- Four of these guide a 38 kg battery carriage along two round rails inside a dry hull. 40 are needed a year.
- Rail: stainless, 20 mm diameter.
- Seat: a 25 mm reamed hole in an 8 mm aluminium plate, square to the rail.
- Load: handling shock of 2 g, shared by four: 38 x 9.81 x 2 / 4 = 186 N on each.
- Motion: 2 mm/s over ±40 mm, for months without service or grease.
- Room, from the plate's faces: 10 mm on the outer side. On the inner side, battery cells lie 16 mm below the rail's axis.
- It must not work out of the plate.

Slow, dry sliding on stainless steel suits plain acetal, turned from rod; ball bushings would want grease and cost more.

The bush is 19 mm long overall. On 20 x 19 mm of projected area, 186 N is 0.5 MPa, which is low for acetal. The bore is 20.3 mm, so the rail still runs free after the press fit has closed it a little.

The body is 25.1 mm for the 25 mm seat. Acetal relaxes in a press fit, so I don't rely on it: a flange of 32 x 3 mm stops the bush on the outer face, and a groove takes a 25 x 1.2 mm circlip just behind the inner face. The groove's root is 23.9 mm, which leaves 1.8 mm of wall. The flange uses 3 of the 10 mm outside. Inside, the 12.6 mm radius of the body clears the cells, and so does the circlip's ring, at about 15 mm. Its lugs don't: they stand 4.4 mm high on the groove's root and reach 11.95 + 4.4 = 16.4 mm, where the cells begin at 16 mm. So the circlip goes on with its lugs up, away from the cells, before the cells are in.

The part in OpenSCAD (millimetres):

```openscad
// Rail bush.

$fn = 96;

edge = 0.5;

PLATE_T = 8;
RAIL_D = 20;
RAIL_BUSH_D = 25;

// DIN 471, 25 x 1.2
CLIP_ROOT_D = 23.9;
CLIP_T = 1.2;
CLIP_AT = -PLATE_T - 1.4;

bottom = -16;
top = 3;
outside_r = (RAIL_BUSH_D + 0.1) / 2;
flange_r = 32 / 2;
inside_r = (RAIL_D + 0.3) / 2;

// The half section of a round piece, to be revolved about Z.
module half_section() {
    difference() {
        polygon([
            // Outside, with lead-ins at the outer corners
            [outside_r - edge, bottom],
            [outside_r, bottom + edge],
            [outside_r, 0],
            [flange_r - edge, 0],
            [flange_r, edge],
            [flange_r, top - edge],
            [flange_r - edge, top],
            // Bore
            [inside_r + edge, top],
            [inside_r, top - edge],
            [inside_r, bottom + edge],
            [inside_r + edge, bottom]
        ]);

        // Clip groove
        translate([CLIP_ROOT_D / 2, CLIP_AT])
            square([flange_r, CLIP_T + 0.1]);
    }
}

rotate_extrude()
    half_section();
```
